An installer screws this part to a house wall, then hangs an air conditioner's indoor unit on it single-handed. Heights z are from the unit's lower edge, x from its middle, y out from the wall, all in mm.

The unit's back is a hollow 11.6 deep and about 769 wide, from z 5.5 to 274.5. Its back wall lies from y 12.6 to 15, and has three windows 52 wide and 14 high at x 0 and ±195, with their upper edges at z 246. The lower rail's upper face is at z 5.5, with two 5 mm holes at x ±175, y 9.5; the unit's foot must be held there, yet come free by hand. About each hole the back wall is open from z 6 to 146 between webs 70 apart, and there the rail, of polystyrene 2.4 thick and 14 deep, can spring.

The unit weighs 7.8 kg, with its centre of mass about 100 out. Prove the mounting at 230 N for one minute. Walls vary, so the screws must find sound places. Indoor air, some damp. 200,000 a year.

Steel is the natural choice for thin hooks under a lasting load. I take galvanised DX51D, 1.21 mm thick, from a progressive die.

The plate is 460 x 226 mm and lies inside the unit's hollow back. Three hooks, 50 mm wide, reach through the windows and turn up 10 mm on the room side of the back wall. Arm and lip are 11.2 mm high together, so they pass the 14 mm windows.

At 230 N each hook carries 77 N at about 14 mm, plus about 32 N of outward pull, up to 18 mm above its foot. That makes 1,654 N·mm on 50 x 1.21² / 6 = 12.2 mm³, or 136 MPa, only just below the 140 MPa at which soft sheet may yield. It assumes that all three hooks bear.

Two tabs reach over the rail and through the open back wall, and have dimples that drop about 0.6 mm into the rail's holes. The tabs are stiff, so it is the rail that springs: with its ends held and a modulus of 2,000 MPa, about 11 N at each hole bends it 0.6 mm over its 70 mm. Ten slots, 25 x 5 mm and 100 mm apart, give a choice of screw places and some sideways adjustment. Two large windows save weight.

The model, in CadQuery:

```python
"""Wall plate. The wall is y = 0 and the room lies towards -y, so the brief's y has the opposite sign here."""

import cadquery as cq

DOWN = (0, 0, -1)
PLATE_T, PLATE_W, HOOK_XS, HOOK_W, HOOK_Z, HOOK_Y, HOOK_H = 1.21, 460, (-195, 0, 195), 50, 246, -16, 10
TAB_XS = (-175, 175)
TAB_W = 30
TAB_Z = 6.1
TAB_Y = -17
DIMPLE_Y = -9.5
DIMPLE_D = 2.5
DIMPLE_H = 1.2
PLATE_SLOTS = [(x, z) for x in (-200, -100, 0, 100, 200) for z in (215, 40)]
PLATE_WINDOWS, PLATE_WINDOW, PLATE_SLOT, PLATE_R = [(-105, 128), (105, 128)], (170, 120, 10), (20, 5), 4

PLATE_Z = (TAB_Z + 6, HOOK_Z - 8)

t = PLATE_T

# Side views of sheet, bent at an inside radius of one thickness
hook = (
    cq.Workplane("YZ")
    .moveTo(0, PLATE_Z[1])
    .lineTo(0, HOOK_Z - 2 * t)
    .tangentArcPoint((-2 * t, HOOK_Z), relative=False)
    .lineTo(HOOK_Y + t, HOOK_Z)
    .tangentArcPoint((HOOK_Y, HOOK_Z + t), relative=False)
    .lineTo(HOOK_Y, HOOK_Z + HOOK_H)
    .lineTo(HOOK_Y - t, HOOK_Z + HOOK_H)
    .lineTo(HOOK_Y - t, HOOK_Z + t)
    .tangentArcPoint((HOOK_Y + t, HOOK_Z - t), relative=False)
    .lineTo(-2 * t, HOOK_Z - t)
    .tangentArcPoint((-t, HOOK_Z - 2 * t), relative=False)
    .lineTo(-t, PLATE_Z[1])
    .close()
    .extrude(HOOK_W / 2, both=True)
)
tab = (
    cq.Workplane("YZ")
    .moveTo(0, PLATE_Z[0])
    .lineTo(0, TAB_Z + 2 * t)
    .tangentArcPoint((-2 * t, TAB_Z), relative=False)
    .lineTo(TAB_Y, TAB_Z)
    .lineTo(TAB_Y, TAB_Z + t)
    .lineTo(-2 * t, TAB_Z + t)
    .tangentArcPoint((-t, TAB_Z + 2 * t), relative=False)
    .lineTo(-t, PLATE_Z[0])
    .close()
    .extrude(TAB_W / 2, both=True)
)

windows = (
    cq.Workplane("XZ")
    .pushPoints(PLATE_WINDOWS)
    .rect(PLATE_WINDOW[0], PLATE_WINDOW[1])
    .extrude(t)
    .edges("|Y")
    .fillet(PLATE_WINDOW[2])
)
slots = (
    cq.Workplane("XZ")
    .pushPoints(PLATE_SLOTS)
    .slot2D(PLATE_SLOT[0] + PLATE_SLOT[1], PLATE_SLOT[1])
    .extrude(t)
)
plate = (
    cq.Workplane("XZ")
    .center(0, sum(PLATE_Z) / 2)
    .rect(PLATE_W, PLATE_Z[1] - PLATE_Z[0])
    .extrude(t)
    .edges("|Y")
    .fillet(PLATE_R)
    .cut(windows)
    .cut(slots)
)

for shape, places in ((hook, HOOK_XS), (tab, TAB_XS)):
    for x in places:
        plate = plate.union(shape.translate((x, 0, 0)))


def dimple(x, z):
    return cq.Workplane(
        obj=cq.Solid.makeCone(
            DIMPLE_D / 2 + DIMPLE_H, DIMPLE_D / 2, DIMPLE_H, cq.Vector(x, DIMPLE_Y, z), cq.Vector(*DOWN)
        )
    )


for x in TAB_XS:
    plate = plate.union(dimple(x, TAB_Z)).cut(dimple(x, TAB_Z + t))

result = plate
```
